Three posts in a holding brake keep its fixed plate at the right distance from its magnet; 12,000 a year.

- Between magnet and plate lie a friction disc of 3.7 mm and a moving armature of 5.7 mm. With both pressed against the plate, 0.25 mm must remain to the magnet.
- An M4 screw runs through each post and clamps it with about 4 kN.
- The armature slides on the posts in reamed holes of 8.15 mm. It is put on from the plate's end, after the posts are in place, and pushes sideways on them with up to 330 N in all.
- The posts stand on a 105 mm circle. The friction disc, 96 mm across, turns inside it.

The length is the whole point: 3.7 + 5.7 + 0.25 = 9.65 mm. Each post is turned and parted from free-cutting bar, then ground to that length, since an error goes straight into a gap of 0.25 mm.

At 8 mm outside it runs in the armature's holes with 0.15 mm of play and stays 0.5 mm clear of the disc. The 4.3 mm bore passes the screw.

Only the plate's end is chamfered, by 0.3 mm inside and out, which leads the armature on. The magnet's end keeps its full face. The chamfered end is the weakest section: 4,000 N on 24 mm² is 165 MPa, which the steel bears. Over its length the post shortens by about 0.005 mm, too little to matter.

CAD program (OpenSCAD, mm):

```openscad
// Brake spacer.

$fn = 96;

WEB_FRONT = 157;
BRAKE_L = 25;
BRAKE_GAP = 0.25;
ARMATURE_T = 5.7;
CARRIER_T = 1.7;
LINING_T = 1;
DISC_T = CARRIER_T + 2 * LINING_T;
BRAKE_FACE = WEB_FRONT - BRAKE_L;
ARMATURE_Z = BRAKE_FACE - BRAKE_GAP - ARMATURE_T;
DISC_Z = ARMATURE_Z - DISC_T;
SPACER_D = 8;
SPACER_BORE = 4.3;
SPACER_L = BRAKE_FACE - DISC_Z;
SPACER_EDGE = 0.3;

profile = [
    [SPACER_BORE / 2, 0],
    [SPACER_D / 2, 0],
    [SPACER_D / 2, SPACER_L - SPACER_EDGE],
    [SPACER_D / 2 - SPACER_EDGE, SPACER_L],
    [SPACER_BORE / 2 + SPACER_EDGE, SPACER_L],
    [SPACER_BORE / 2, SPACER_L - SPACER_EDGE]
];

rotate_extrude()
    polygon(profile);
```
